On a patrol robot's welded frame, eight raised seats carry what bolts on above: four hold the feet of the tower's struts, each 15.9 mm thick with one M10 x 30 screw, and four hold the ends of 3 mm spring bridges with M10 x 16 screws. Each seat stands on top of a mild-steel rail, 38.1 mm wide with about 34 mm of flat, and its upper face must lie 25 mm above the rail. The worst jolt presses 257 N on a strut at 202 mm from its screw, which tips the foot with 52 N m; the frame works outdoors under powder coat, and 960 seats are needed a year.

The seat has to become part of a mild-steel rail and hold an M10 screw against tipping. A plain stud of S235, turned from bar, welds to the rail without special care.

At 25 mm diameter it leaves about 4 mm of flat on each side for the weld bead. The foot tips about the stud's edge, so the screw is pulled with 52 N m / 12 mm = 4.3 kN, or 75 MPa in an M10 thread.

The strut's screw reaches 14 mm into the stud and the bridge's 13 mm, so 18 mm of thread serves both. The 8.5 mm tap drill runs right through, so chips fall out, and the lowest 7 mm, next to the weld, has no thread. Both ends have 0.5 mm chamfers. Stud height equals the 25 mm that the seat needs, so nothing is machined after welding.

CAD program (OpenSCAD, mm):

```openscad
// Frame stud.

$fn = 96;

STUD_D = 25;
STUD_H = 25;
STUD_THREAD = 18;
STUD_CHAMFER = 0.5;
THREAD_D = 10;
PITCH = 1.5;
eps = 0.01;

module half_section() {
    r = STUD_D / 2;
    c = STUD_CHAMFER;
    polygon([
        [0, 0],
        [r - c, 0],
        [r, c],
        [r, STUD_H - c],
        [r - c, STUD_H],
        [0, STUD_H]
    ]);
}

module stud() {
    difference() {
        rotate_extrude() half_section();
        translate([0, 0, -eps])
            cylinder(d = THREAD_D - PITCH, h = STUD_H + 2 * eps);
        translate([0, 0, STUD_H - STUD_THREAD])
            cylinder(d = THREAD_D, h = STUD_THREAD + eps);
    }
}

stud();
```
